This panel closes the connector box of a welding robot and carries everything that plugs in there.

- Datum: panel centre, x across, y up.
- Box: rim 250 × 160 mm, sealed by foam 6 mm wide. M6 posts at (±80, ±65).
- Two connectors: each needs an opening of 36 × 86 mm and M4 threads on 32 × 103 mm. Their levers are 50 mm wide.
- Behind the panel: a harness clamp on two M5 posts at (−35, −8) and (78, −8), with a pull of up to 200 N.
- Also behind: a circuit board of 56 × 84 mm on press-in standoffs with 4.2 mm shanks, 47 × 75 mm apart. Two battery clips, each 44 mm long with M4 screws 34 mm apart.
- Gas and grease fittings with M12 threads and nuts, and an M4 earth screw.
- Dusty shop air. 300 a year.

Everything hangs on one flat plate, so I laser-cut it from 4 mm S235 and tap it in a jig. At 4 mm an M4 thread has more than five turns, so connectors, clips and earth lug need no nuts.

The two connectors sit between the clamp posts, at x = −8 and 48. Their levers then pass with 6 mm between them. The board goes to the left at x = −72 and the batteries to the right at x = 96, where their clips end 1 mm inside the foam. Gas and grease enter at x = −48, below and above the board.

The weakest section runs through a connector opening and the screw holes in line with its edge, where about 65 mm of plate is left. Taken as a simple beam between the posts, 200 N gives 200 × 160 / 4 = 8,000 N mm. Over 65 × 4² / 6 = 173 mm³ that is 46 MPa.

The plate is tumbled and powder coated. Before coating, the 13 M4 threads and the four standoff holes are plugged, and a spot 12 mm across round the earth screw is masked on the back: powder insulates, and the earth lug must sit on bare steel.

The part in FreeCAD (millimetres):

```python
"""Connector panel."""

import FreeCAD as App
import Part
from FreeCAD import Vector


def corners(w, h):
    return [(-w / 2, -h / 2), (w / 2, -h / 2), (w / 2, h / 2), (-w / 2, h / 2)]


def pair(w):
    return [(-w / 2, 0), (w / 2, 0)]


def shifted(points, at):
    return [(at[0] + x, at[1] + y) for x, y in points]


BOX_WIDTH, BOX_Z, PANEL_SHEET = 250, (6, 166), 4


def oblong(w, h, r, z0, z1, at=(0, 0)):
    """A block with rounded upright edges, centred on a point."""
    block = Part.makeBox(w, h, z1 - z0, Vector(at[0] - w / 2, at[1] - h / 2, z0))
    return block.makeFillet(r, [e for e in block.Edges if e.BoundBox.ZLength > (z1 - z0) / 2])


def bore(d, at):
    """Cutters for round holes through the panel."""
    return [Part.makeCylinder(d / 2, PANEL_SHEET + 2, Vector(x, y, -1)) for x, y in at]


CLEARANCE = {5: 5.5, 6: 6.6}  # screw size: hole diameter

CONNECTORS = [(48, 0), (-8, 0)]
BOARD_SIZE = (56, 84)
BOARD = (-72, 0)
CELL_CLIPS = [(96, -26), (96, 26)]
GAS_INLET, GREASE_INLET = (-48, -62), (-48, 62)
CLAMP_POSTS = [(-35, -8), (78, -8)]
EARTH_LUG = (10, -68)
PANEL_SCREWS = corners(160, 130)
CONNECTOR_SCREWS = [p for c in CONNECTORS for p in shifted(corners(32, 103), c)]  # size 16B housing
BOARD_SCREWS = shifted(corners(BOARD_SIZE[0] - 9, BOARD_SIZE[1] - 9), BOARD)
CELL_SCREWS = [p for c in CELL_CLIPS for p in shifted(pair(34), c)]

CONNECTOR_CUTOUT, STANDOFF_HOLE = (36, 86), 4.2
GUIDE_THREAD = 12

# x across, y up, z to the rear
panel = oblong(BOX_WIDTH, BOX_Z[1] - BOX_Z[0], 4, 0, PANEL_SHEET)

cutters = bore(CLEARANCE[6], PANEL_SCREWS)
cutters += bore(CLEARANCE[5], CLAMP_POSTS)
cutters += bore(4, CONNECTOR_SCREWS + CELL_SCREWS + [EARTH_LUG])
cutters += bore(GUIDE_THREAD + 0.5, [GAS_INLET, GREASE_INLET])
for place in CONNECTORS:
    cutters.append(oblong(*CONNECTOR_CUTOUT, 3, -1, PANEL_SHEET + 1, place))
cutters += bore(STANDOFF_HOLE, BOARD_SCREWS)

result = panel.cut(cutters)
Part.show(result)
```
